A heat sink that rests on a plug-in optical module and gives way as the module slides in.

- Heat: 3.5 W. Air flows along the module at 3 m/s, already warmed to about 45 °C; the module's case must stay below 70 °C.
- Datum: cage mouth for x, top of the cage's roof for z, middle of the bay for y.
- Roof: 0.25 mm thick, with a window 13.5 wide from x = 14.5 to a module stop at x = 48.
- Module top: z = -0.55 on the bay's floor, up to -0.25 against the roof. It enters from the mouth.
- Hold-down: two crosswise spring straps, 2.2 wide, centred on x = 24.3 and 45.3. Unloaded, their undersides are at z = 0.9. They are set down 1.2 further back and slid forward.
- Room: z = 4.82 at full lift; y = -8.27 to 9.62, or mirrored in the other bay.
- Two in each product, 100,000 a year.

The air is warm and the room is low, so the surface has to come from many short pins. An aluminium 6063 extrusion with five ribs is sawn to 48.35 mm and cross-cut into rows, then nickel plated. The cuts go 0.15 mm into the base, so no rib is left between the pins. Three pins are left out near the front, where two shallow dimples are cut.

The pins, the base's top and its edges have about 18 cm² of surface. At some 80 W/m²K they shed 3.5 W when they are 24 K warmer than the air, and the dry contact with the module adds about 3 K. The case would then reach 45 + 27 = 72 °C, 2 K too much, if the sink took all the heat. The cage and the board have to take about 0.3 W of it, which has to be tested with a 3.5 W module in the card.

Two of the cross channels are 6 mm wide, which takes a 2.2 mm strap and its 1.2 mm slide. Their floor is at 1.2 mm, so the straps start with 0.3 mm of preload.

Under the base a pad 13.2 mm wide hangs 0.85 mm down, with 0.15 mm of play in the window. A module on the floor lifts it 0.3 mm, and one against the roof 0.6 mm. The top then stands at 4.2 + 0.6 = 4.8 mm, just inside the room. A 45° ramp at the pad's front turns the module's push into lift. It ends 0.3 mm below the roof's top, so a module that enters pressed against the roof, at 0.25 mm, also needs a rounded edge of its own, which has to be tested.

The model, in FreeCAD:

```python
"""Riding sink. x runs from its own front edge, 11.65 behind the cage's mouth; z = 0 is the roof's top while no module is in."""

import FreeCAD as App
import Part
from FreeCAD import Vector

STOP_X = 48
WINDOW_X = 14.5
WINDOW_W = 13.5
RIDER_X, RIDER_BASE, RIDER_H, RIDER_PAD, RIDER_PLAY = 11.65, 1.35, 4.2, 0.85, 0.15
POST, POST_PITCH, POST_ROW, CHANNEL_PITCH, CROSS_CUT = 1.5, 4.55, 3.7, 7.5, 0.15
POST_XS = [POST / 2 + i * POST_PITCH + ((i > 2) + (i > 6)) * (CHANNEL_PITCH - POST_PITCH) for i in range(10)]
RIDER_L, RIDER_W = POST_XS[-1] + POST / 2, 4 * POST_ROW + POST
PAD_X0, PAD_X1, PAD_W = WINDOW_X - RIDER_X + RIDER_PLAY, STOP_X - RIDER_X - RIDER_PLAY, WINDOW_W - 2 * RIDER_PLAY
RAMP, DIMPLE_Y, DIMPLE_L, DIMPLE_W, DIMPLE_DEEP = 0.55, 3.3, 3.8, 1.5, 0.4

floor = RIDER_BASE - CROSS_CUT

# base, with a low step under each row of pins
base = Part.makeBox(RIDER_L, RIDER_W, floor, Vector(0, -RIDER_W / 2, 0))
steps = [Part.makeBox(POST, RIDER_W, RIDER_BASE, Vector(x - POST / 2, -RIDER_W / 2, 0)) for x in POST_XS]
pins = [
    Part.makeBox(POST, POST, RIDER_H, Vector(x - POST / 2, i * POST_ROW - POST / 2, 0))
    for x in POST_XS
    for i in range(-2, 3)
]
sink = base.multiFuse(steps).removeSplitter()
sink = sink.multiFuse(pins).removeSplitter()

y = -PAD_W / 2
profile = Part.makePolygon([
    Vector(PAD_X0, y, 0),
    Vector(PAD_X0, y, RAMP - RIDER_PAD),  # the module's lead-in
    Vector(PAD_X0 + RAMP, y, -RIDER_PAD),
    Vector(PAD_X1, y, -RIDER_PAD),
    Vector(PAD_X1, y, 0),
    Vector(PAD_X0, y, 0),
])
pad = Part.Face(profile).extrude(Vector(0, PAD_W, 0))
sink = sink.fuse(pad).removeSplitter()

# clear the middle pins of the second row, then sink the dimples
clearance_w = RIDER_W - 2 * POST - 2
clearance = Part.makeBox(
    POST_PITCH, clearance_w, RIDER_H, Vector(POST_XS[1] - POST_PITCH / 2, -clearance_w / 2, floor)
)

dimples = []
for side in (-1, 1):
    x0, x1 = POST_XS[1] - DIMPLE_W / 2, POST_XS[1] + DIMPLE_W / 2
    y0 = side * DIMPLE_Y - (DIMPLE_L - DIMPLE_W) / 2
    y1 = side * DIMPLE_Y + (DIMPLE_L - DIMPLE_W) / 2
    a, b = Vector(x1, y0, floor), Vector(x1, y1, floor)
    c, d = Vector(x0, y1, floor), Vector(x0, y0, floor)
    slot = Part.Wire([
        Part.LineSegment(a, b).toShape(),
        Part.Arc(b, Vector(POST_XS[1], y1 + DIMPLE_W / 2, floor), c).toShape(),
        Part.LineSegment(c, d).toShape(),
        Part.Arc(d, Vector(POST_XS[1], y0 - DIMPLE_W / 2, floor), a).toShape(),
    ])
    dimples.append(Part.Face(slot).extrude(Vector(0, 0, -DIMPLE_DEEP)))

result = sink.cut(clearance).removeSplitter()
for dimple in dimples:
    result = result.cut(dimple)
result = result.removeSplitter()
Part.show(result)
```
